Three loose bundles of cable and hose pass through a steel tube in a robot's base and twist by ±170° all day. They must not rub on steel.

- The tube has a Ø54 bore, is 124 long and measures Ø58 across its upper end, which is the datum.
- The bundles need a round way of at least 49 mm, and bend away at both ends.
- With this part in place, the tube is pushed upward through a Ø60 hole.
- The part must neither turn nor creep out, from 0 °C up. It goes in from above by hand press.
- Grease is present. 400 are needed a year.

Acetal slides well, stands grease and turns cleanly from tube. A bore of 50 leaves about 2 mm of wall.

I hold it by a press fit and a pin. The upper 30 mm is Ø54.2 in the Ø54 bore. Acetal shrinks more than steel, by roughly 0.0001 per degree, so 20 degrees of cooling takes 54 × 0.0001 × 20 = 0.11 mm and leaves about 0.09 at 0 °C while the fit is new. Below that band the outside is Ø53.7, so most of the length slides in freely.

The press does not last, though. Acetal under steady strain loses about half its stress in some thousand hours; the 0.2 is then worth about 0.1, and the cold takes 0.11. By the press alone, the liner could then turn and creep upward at 0 °C. So a 2 × 4 spring pin locks it both ways, set radially 3 below the tube's upper end, above the shaft seal that begins 5 below it. Its hole is milled 4.3 deep from outside, with a flat floor, once the liner is in: through the tube's 3 mm wall and 1.3 mm into the liner's 2. The pin is pressed to the floor, with a plug in the liner's bore to back the 0.7 of acetal left there, and lies 0.3 below flush, so that it passes the Ø60 hole. Past its chamfer it bears on about 2 × 1 mm of acetal, which at a lasting 20 MPa carries 40 N; bundles that pressed on the greased liner with 100 N would drag it with some 20 N, at a friction of 0.2. The hole's edge is deburred, as the seal's lip slides over it when the tube goes in. The program has the liner's share of the hole; I have asked the tube's designer for the Ø2 hole through its wall, and for the pin in the parts list.

A collar Ø59 and 4 thick rests on the tube's end, covers the steel edge and still passes the Ø60 hole. At the foot the liner stands out by 1 mm, so the cables meet plastic there too. Both mouths are flared, the top one over 6 mm.

CAD program (FreeCAD, mm):

```python
"""Tube liner. The harness turns on it, greased, and touches no steel; both mouths are flared.
z = 0 is the underside of the robot's base, and the tube's upper end lies at z = 186."""

import FreeCAD as App
import Part
from FreeCAD import Vector

LINER_PRESS = 0.2  # oversize of an acetal liner in its steel bore; only a new fit stays tight at 0 °C


def turned(profile):
    """A profile of (radius, level) points, revolved about the z axis."""
    points = [Vector(r, 0, z) for r, z in profile]
    face = Part.Face(Part.makePolygon(points + points[:1]))
    return face.revolve(Vector(0, 0, 0), Vector(0, 0, 1), 360)


DECK_UNDER = 67
TUBE_D, TUBE_BORE, TUBE_TOP = 60, 54, 186
LINER_BORE, LINER_LOW, LINER_TOP = 50, DECK_UNDER - 6, TUBE_TOP + 4
PIN_D, PIN_Z, PIN_FLOOR = 2, TUBE_TOP - 3, TUBE_D / 2 - 4.3  # a radial spring pin holds the liner once the press has eased
TUBE_LINER = [
    (LINER_BORE / 2 + 1, LINER_LOW),
    (TUBE_BORE / 2 - 0.15, LINER_LOW),
    (TUBE_BORE / 2 - 0.15, TUBE_TOP - 32),
    ((TUBE_BORE + LINER_PRESS) / 2, TUBE_TOP - 30),
    ((TUBE_BORE + LINER_PRESS) / 2, TUBE_TOP),
    (TUBE_D / 2 - 0.5, TUBE_TOP),
    (TUBE_D / 2 - 0.5, LINER_TOP),
    (LINER_BORE / 2 + 2.5, LINER_TOP),
    (LINER_BORE / 2 + 0.8, LINER_TOP - 2),
    (LINER_BORE / 2, LINER_TOP - 6),
    (LINER_BORE / 2, LINER_LOW + 3),
]

liner = turned(TUBE_LINER)
# milled through the tube's wall, with the liner in place
pin_hole = Part.makeCylinder(PIN_D / 2, TUBE_D / 2 - PIN_FLOOR, Vector(0, PIN_FLOOR, PIN_Z), Vector(0, 1, 0))
liner = liner.cut(pin_hole)

result = liner
Part.show(result)
```
